This piece ends the upper handle of a small bolt cutter and carries three joints. Datum: centre of the face that the handle tube butts against; X forward, Y up, Z across.

- Upper jaw tail at A (66, 3.8), lever at B (59.8, -16.4), other handle at C (50.8, -27.7). Each is 7 mm thick; their eyes have radii of 5.5, 5.5 and 5.4 mm.
- Bolts at A and C: 5.9 mm shoulders, 14 mm long.
- Bolt at B: hexagon neck, 6.9 across flats and 3.35 long, at the front, one corner at 103° from X; 5.9 mm journal for the lever, 0.4 mm off centre toward that corner; 5 mm pilot at the back. Turned by a flat at a time, it takes up the wear of the jaws' edges.
- Tube: flattened bore 14.85 x 7 mm with round ends, 28 mm deep, then widening to 12 mm round; 2 mm wall. These are its sizes once a die has closed the flat end on this piece. No welding.
- The lever's nose, radius 2.3 mm, must be stopped with its centre at (24.1, -21.5).
- Loads: 4.7 kN at A, 6.5 kN at B, 1.9 kN at C; 300 N from the hand at X = -137.
- Outdoor use. 30,000 a year.

Three joints of one thickness can share one fork. I make the head 14 mm thick to suit the bolt shoulders and cut a 7.3 mm gap, which leaves 3.35 mm cheeks. The fork's floor is straight, parallel to the line A–C and 7.2 mm behind it, so the 5.5 mm eyes turn clear and a side cutter does it in one pass.

At 30,000 a year a drop forging in C45 pays for its dies. It has 5° of draft, and a panel sunk to a 9 mm web saves weight. A horn on the lower edge meets the lever's nose.

The tang fills the tube's flat bore and is 31 mm long, with a tapered nose to lead the tube on. The hand puts 300 N x 137 mm = 41 Nm on it, about 210 MPa. Two hollows in its back take the staked tube wall in place of a weld.

The hexagon seat at B is broached 7 mm across flats in the front cheek only; the rear cheek has a 5.1 mm bore. The head is then hardened and painted.

CAD program (CadQuery, mm):

```python
"""Long head."""

from math import acos, atan2, cos, degrees, pi, radians, sin, tan
import cadquery as cq

DRAFT, POCKET_DRAFT, FORGED_EDGE = 5, 35, 1
FORK_T = 14
FORK_GAP = 7.3
LINK_HOLE = 6
TANG_L, TANG_T, NOSE_W, NOSE_ANGLE = 31, 7, 12, 20  # the tang fills the tube's flat end and bears on its edges
PIVOT_A, PIVOT_B, PIVOT_C = (66, 3.8), (59.8, -16.4), (50.8, -27.7)
LONG_HEAD = [(1.8, -8.7, 1.8), (5, -8.7, 1.8), (9, -13, -3), (14, -17.5, -7.5), (25, -16.6, 2.7), (35, -18, -7), (42, -15.6, -6.5),
             (*PIVOT_C, 5.5), (59, -25.2, -2.7), (*PIVOT_B, 6), (71.6, -8.7, -7), (*PIVOT_A, 6.5), (30, 259.1, -250), (1.8, 8.7, 1.8)]
PANEL, PANEL_T = [(9, -25, 3), (39, -25, 3), (49.5, 1.5, 3), (9, 1.5, 3)], 9
FORK_DEPTH = 7.2  # from the line A-C to the fork's floor
BOSS_DRAFT = 20
TUBE_D = 16
TUBE_WALL = 2
FLAT_T = TANG_T + 2 * TUBE_WALL
FLAT_W = FLAT_T + pi * (TUBE_D - FLAT_T) / 2
DENTS, DENT_R, DENT_DEPTH = (-10, -20), 3, 1.3  # staked into the back of the tang
CAM_SEAT = 7
CAM_PILOT_HOLE = 5.1


def polar(length, angle):
    return cq.Vector(length * cos(radians(angle)), length * sin(radians(angle)))


def heading(vector):
    return degrees(atan2(vector.y, vector.x))


def tangents(arcs):
    """For each arc of an outline: its start, middle and end."""
    normals = []
    for (x, y, r), (u, v, s) in zip(arcs, arcs[1:] + arcs[:1]):
        step = cq.Vector(u - x, v - y)
        normals.append(heading(step) - degrees(acos((r - s) / step.Length)))
    points = []
    for (x, y, r), start, end in zip(arcs, normals[-1:] + normals, normals):
        sweep = (end - start) % 360 if r > 0 else -((start - end) % 360)
        points.append([cq.Vector(x, y) + polar(r, start + sweep * part) for part in (0, 0.5, 1)])
    return points


def outline(arcs):
    points = tangents(arcs)
    start = points[0][0]
    sketch = cq.Workplane("XY").moveTo(start.x, start.y)
    for (_, middle, end), following in zip(points, points[1:] + points[:1]):
        sketch = sketch.threePointArc(middle, end).lineTo(following[0].x, following[0].y)
    return sketch.close()


def drafted(arcs, height, draft, edge=0):
    """An outline raised from the parting plane, with draft and a rounded top edge."""
    body = outline(arcs).extrude(height, taper=draft)
    if edge:
        body = body.faces(">Z").edges().fillet(edge)
    return body


def pocket(arcs, face_z, depth, edge):
    """What a die sinks into the face at face_z."""
    return drafted(arcs, depth, POCKET_DRAFT, edge).mirror("XY", (0, 0, face_z / 2))


def tang():
    """The front half of the tang (Z > 0), with a tapered nose that leads the tube on."""
    r, run = 2, TANG_L + 5
    x, y = r - TANG_L, NOSE_W / 2 - r
    flare = y + run * tan(radians(NOSE_ANGLE))
    nose = drafted([(x, -y, r), (x + run, -flare, r), (x + run, flare, r), (x, y, r)], TANG_T, BOSS_DRAFT)
    return (
        cq.Workplane("YZ", origin=(2, 0, 0))
        .slot2D(FLAT_W - 2 * TUBE_WALL, TANG_T)
        .extrude(-run)
        .intersect(nose)
    )


A, C = cq.Vector(*PIVOT_A), cq.Vector(*PIVOT_C)
CAM_TURN = heading(A - cq.Vector(*PIVOT_B)) + 30  # the widest setting: the others close worn edges by up to 0.35, their tips by 0.55


def fork_slot():
    return (
        cq.Workplane("XY")
        .box(30, 80, FORK_GAP, centered=(False, True, True))
        .translate((-FORK_DEPTH, 0, 0))
        .rotate((0, 0, 0), (0, 0, 1), heading(A - C) - 90)
        .translate((A + C) * 0.5)
    )


def long_head_forging():
    half = (
        drafted(LONG_HEAD, FORK_T / 2, DRAFT, FORGED_EDGE)
        .cut(pocket(PANEL, FORK_T / 2, (FORK_T - PANEL_T) / 2, 1.2))
        .union(tang())
    )
    head = half.union(half.mirror("XY"))
    # Balls about the centres of the staking punches
    for x in DENTS:
        center = (x, 0, DENT_DEPTH - DENT_R - FLAT_T / 2)
        head = head.cut(cq.Workplane("XY", origin=center).sphere(DENT_R + TUBE_WALL))
    return head


cam_seat = (
    cq.Workplane("XY", origin=(*PIVOT_B, 0))
    .polyline([polar(CAM_SEAT / 2 / cos(pi / 6), CAM_TURN + 60 * i) for i in range(6)])
    .close()
    .extrude(FORK_T)
)

top = cq.Workplane("XY", origin=(0, 0, FORK_T / 2))
head = (
    long_head_forging()
    .cut(fork_slot())
    .copyWorkplane(top)
    .pushPoints([PIVOT_A, PIVOT_C])
    .hole(LINK_HOLE)
    .copyWorkplane(top)
    .pushPoints([PIVOT_B])
    .hole(CAM_PILOT_HOLE)
    .cut(cam_seat)
)

result = head
```
